At each top corner of our measuring machine, one piece holds a strut's ball joint and joins four frame members. Quantity: three.

Datum: the ball's centre; x outward along the strut, y across, z square to both.

Ball joint, on the x axis: a seat ring of 30.04 diameter is pressed in from x −8.5 to −2.5. Behind the ball a cup of 29.9 reaches x 16.7 and must be able to give 0.3. A spring and an M8 x 16 set screw press on it; the screw spans x 26 to 42 and has a lock nut. A 38.1 square plate with M3 screws on a 28 square closes the front.

Frame: the faces at y ±19.05 each take two seats, whose thin ends reach x 52 (upper) and 41 (lower). Their M6 screws stand at (x, z) = (4.6, 24.5) and (3.1, −25.9), their 5 mm dowels at (28.9, 10.5) and (29.0, −27.9).

The strut pulls or pushes with 250 N. One node takes an M4 earth screw.

One milled block of 6061-T6 keeps the socket and all four frame seats in fixed relation.

The socket is a 30 mm bore from the front face at x −8.5 to x 17, which leaves the cup its 0.3 mm. Behind it stands a web of 19 mm, threaded M8 right through for the set screw. The screw ends 6 mm past the web, where the lock nut sits.

Beyond x 36 a slot 25.4 mm wide lets a spanner reach that nut. It leaves two cheeks, 6.35 thick, which back most of the frame seats' thin ends. The outline there is a 41 mm radius, and the cheeks have a window.

The M6 threads are 14 mm deep, in solid metal on either side of the socket. The dowel holes run right through, so both sides are located by the same pins. All nodes get the M4 earth thread, so they stay alike.

The part in OpenSCAD (millimetres):

```openscad
/* Top node. */

$fn = 96;
eps = 0.01;

PITCH = [[3, 0.5], [4, 0.7], [6, 1.0]];
TAP_DRILL = [[3, 2.5], [4, 3.3], [6, 5.0]];
POINT = 0.5 / tan(59);  // height of a drill's point per diameter
LEAD_IN = 0.3;
EAST = [0, 90, 0];
WEST = [0, -90, 0];
SOUTH = [90, 0, 0];

HINGE_R = 40;  // stage hinges
HINGE_Z = 199.5;  // above the table top
LEG = 610;  // hinge to ball centre
SLOPE = 30;  // the strut's angle from level
CORNER = 30;
TOP_APOTHEM = 324;
TOP_Z = 528;
TOP_BOLT = 485;
DIAGONAL_LEAN = 13.5;
NODE_W = 38.1;
CHEEK = 6.35;
CHEEK_R = 41;
CHEEK_CENTRE = [38, -2];
NODE_FACE = -8.5;
NODE_WEB = 36;
WINDOW_R = 35;
WINDOW_FROM = 46;
WINDOW_CORNER = 5;
SOCKET_D = 30;
SOCKET_FLOOR = 17;
SOCKET_CHAMFER = 0.5;
RETAINER_SCREWS = 14;
DOWEL_FIT = 5.03;

// Wedge seats on the cheek, as [x, z] from the ball centre, x along the strut
BEAM_X = TOP_BOLT * cos(CORNER) + TOP_APOTHEM * sin(CORNER) - HINGE_R - LEG * cos(SLOPE);
BEAM_Z = TOP_Z - HINGE_Z - LEG * sin(SLOPE);
BEAM_WEDGE_AT = [
    BEAM_X * cos(SLOPE) + BEAM_Z * sin(SLOPE),
    BEAM_Z * cos(SLOPE) - BEAM_X * sin(SLOPE)
];
BEAM_TURN = -SLOPE;
BEAM_SCREW = -22;
BEAM_DOWEL = 6;

DIAGONAL_FOOTPRINT = [24, -27.5];
DIAGONAL_TURN = atan2(sin(DIAGONAL_LEAN), cos(DIAGONAL_LEAN) * sin(CORNER)) - SLOPE;
DIAGONAL_SCREW = -21;
DIAGONAL_DOWEL = 5;

function along(at, turn, x) = at + x * [cos(turn), sin(turn)];

// Where the wedges' screws and dowels meet the node
SCREWS = [
    along(BEAM_WEDGE_AT, BEAM_TURN, BEAM_SCREW),
    along(DIAGONAL_FOOTPRINT, DIAGONAL_TURN, DIAGONAL_SCREW)
];
DOWELS = [
    along(BEAM_WEDGE_AT, BEAM_TURN, BEAM_DOWEL),
    along(DIAGONAL_FOOTPRINT, DIAGONAL_TURN, DIAGONAL_DOWEL)
];

// Blind tapped hole along +z, with its drill point
module tapped(size, depth) {
    r = size / 2;
    core = lookup(size, TAP_DRILL);
    drilled = depth + 3 * lookup(size, PITCH);
    rotate_extrude()
        polygon([
            [0, -eps], [r, -eps], [r, depth], [core / 2, depth],
            [core / 2, drilled], [0, drilled + POINT * core]
        ]);
}

// Reamed through hole along +z, with its lead-in
module reamed(d, depth) {
    r = d / 2;
    rotate_extrude()
        polygon([
            [0, -eps], [r + LEAD_IN + eps, -eps], [r, LEAD_IN],
            [r, depth + eps], [0, depth + eps]
        ]);
}

module outline() {
    translate(CHEEK_CENTRE) {
        circle(CHEEK_R, $fn = 240);
        translate([NODE_FACE - CHEEK_CENTRE[0], -CHEEK_R])
            square([CHEEK_CENTRE[0] - NODE_FACE, 2 * CHEEK_R]);
    }
}

module window() {
    offset(r = WINDOW_CORNER, $fn = 240)
        offset(delta = -WINDOW_CORNER)
            intersection() {
                translate(CHEEK_CENTRE)
                    circle(WINDOW_R, $fn = 240);
                translate([WINDOW_FROM, -2 * WINDOW_R])
                    square(4 * WINDOW_R);
            }
}

module socket() {
    r = SOCKET_D / 2;
    depth = SOCKET_FLOOR - NODE_FACE;
    rotate_extrude($fn = 192)
        polygon([
            [0, -eps], [r + SOCKET_CHAMFER + eps, -eps], [r, SOCKET_CHAMFER],
            [r, depth], [0, depth]
        ]);
}

module top_node() {
    difference() {
        rotate([90, 0, 0])
            linear_extrude(NODE_W, center = true)
                outline();

        rotate([90, 0, 0])
            linear_extrude(NODE_W + 2 * eps, center = true)
                window();

        // gap between the cheeks
        translate([NODE_WEB, -NODE_W / 2 + CHEEK, -1.5 * CHEEK_R])
            cube([2 * CHEEK_R, NODE_W - 2 * CHEEK, 3 * CHEEK_R]);

        translate([NODE_FACE, 0, 0])
            rotate(EAST)
                socket();

        // wedge screws
        for (side = [-1, 1], p = SCREWS)
            translate([p[0], side * NODE_W / 2, p[1]])
                rotate(side * SOUTH)
                    tapped(6, 14);

        // wedge dowels
        for (p = DOWELS)
            translate([p[0], NODE_W / 2, p[1]])
                rotate(SOUTH)
                    reamed(DOWEL_FIT, NODE_W);

        // retainer screws
        for (y = [-1, 1], z = [-1, 1])
            translate([NODE_FACE, y * RETAINER_SCREWS, z * RETAINER_SCREWS])
                rotate(EAST)
                    tapped(3, 7);

        // adjuster
        translate([SOCKET_FLOOR - eps, 0, 0])
            rotate(EAST)
                cylinder(d = 8, h = NODE_WEB - SOCKET_FLOOR + 2 * eps);

        // the rear node takes the frame's earth lead
        translate([NODE_WEB, 0, -34])
            rotate(WEST)
                tapped(4, 9);
    }
}

top_node();
```
